On a toy flat wagon, this piece raises one crosswise row of four studs to the level of the load bed, 3.2 mm above the deck. It presses onto four deck studs, 4.82 mm across and 1.7 mm high, at y = ±4 and ±12 from its centre, and any of them may carry a moulding stub up to 0.5 mm high. Neighbouring plates stand 4.1 mm from its centre line on both long sides. Bricks with 4.8 mm of room for a stud press onto its top on the same grid, and a 10 N press on them may land on this piece alone. A child must be able to pry it off. Each wagon has two, so 400,000 are needed a year.

One stud of width leaves no place for the tubes that grip wider plates. Three round pins of 3.2 mm stand between the stud places instead. On an 8 mm pitch they leave 4.8 mm between them, the same as between the long walls, so a 4.82 mm stud is held on all four sides.

The piece is moulded in ABS with a straight pull, 7.8 x 31.8 x 3.2 mm, which leaves 0.2 mm to the plates alongside. Walls are 1.5 mm and the roof 1.2 mm. A solid pin would be the thickest spot and would sink, so each has a 1.3 mm bore, which leaves a 0.95 mm wall.

The rim and pins land on the deck and carry the press. A 0.2 mm recess over each stud place clears a moulding stub. The gate is on a stud.

The part in FreeCAD (millimetres):

```python
"""Cross plate."""

import math

import FreeCAD as App
import Part
from FreeCAD import Vector

PITCH, PLATE_H, GAP = 8, 3.2, 0.2
SOCKET, ROOF = 4.8, 1.2  # room for a stud between the walls of a plate
STUD_GRIP = 0.02  # on the diameter: about 2 N a stud, so that a child can pry the pieces apart
STUD_D, STUD_H = SOCKET + STUD_GRIP, 1.7
GATE_STUB = 0.5  # the most that a gate's stub stands proud
RECESS_D, RECESS_Z = 2.6, STUD_H + GATE_STUB  # in the roof over each stud's place, so that a plate seats on a gated stud
PIN_D, PIN_BORE = 3.2, 1.3
DRAFT = 0.5
EASE = 0.2
ROUND = 0.3
CROSS_STUDS = (1, 4)


def span(studs):
    return studs * PITCH - GAP


def pocket(nx, ny):
    """Length and width of the room under a plate."""
    return (nx - 1) * PITCH + SOCKET, (ny - 1) * PITCH + SOCKET


def cylinders(nx, ny, diameter, height, z=0):
    """Upright cylinders on a centred grid of nx by ny places."""
    return [
        Part.makeCylinder(
            diameter / 2,
            height,
            Vector((i - (nx - 1) / 2) * PITCH, (j - (ny - 1) / 2) * PITCH, z),
        )
        for i in range(nx)
        for j in range(ny)
    ]


def drafted_block(length, width, height):
    """A centred block on the XY plane whose sides lean in by DRAFT."""
    x, y = length / 2, width / 2
    inset = height * math.tan(math.radians(DRAFT))
    # a wedge narrows along Y, so stand it up
    block = Part.makeWedge(
        -x, 0, -y, -y + inset, -x + inset,
        x, height, y, y - inset, x - inset,
    )
    block.rotate(Vector(0, 0, 0), Vector(1, 0, 0), 90)
    return block


def edges_at(shape, z):
    """The edges that lie flat at height z."""
    return [e for e in shape.Edges if all(abs(v.Z - z) < 1e-5 for v in e.Vertexes)]


def plate(nx, ny):
    """A system plate, one stud wide: studs above, and below a rim with pins that grip the studs of the next."""
    depth = PLATE_H - ROOF
    pins_x, pins_y = max(nx - 1, 1), max(ny - 1, 1)
    pins = [
        pin.cut(bore)
        for pin, bore in zip(
            cylinders(pins_x, pins_y, PIN_D, depth),
            cylinders(pins_x, pins_y, PIN_BORE, depth),
        )
    ]
    length, width = pocket(nx, ny)
    underside = Part.makeBox(length, width, depth, Vector(-length / 2, -width / 2, 0)).cut(pins)
    # room for a gate's stub
    recesses = cylinders(nx, ny, RECESS_D, RECESS_Z)
    studs = cylinders(nx, ny, STUD_D, STUD_H, PLATE_H)

    body = drafted_block(span(nx), span(ny), PLATE_H).cut(underside)
    body = body.makeFillet(ROUND, edges_at(body, depth))
    body = body.cut(recesses).fuse(studs)
    return body.makeFillet(EASE, edges_at(body, PLATE_H + STUD_H))


result = plate(*CROSS_STUDS)
Part.show(result)
```
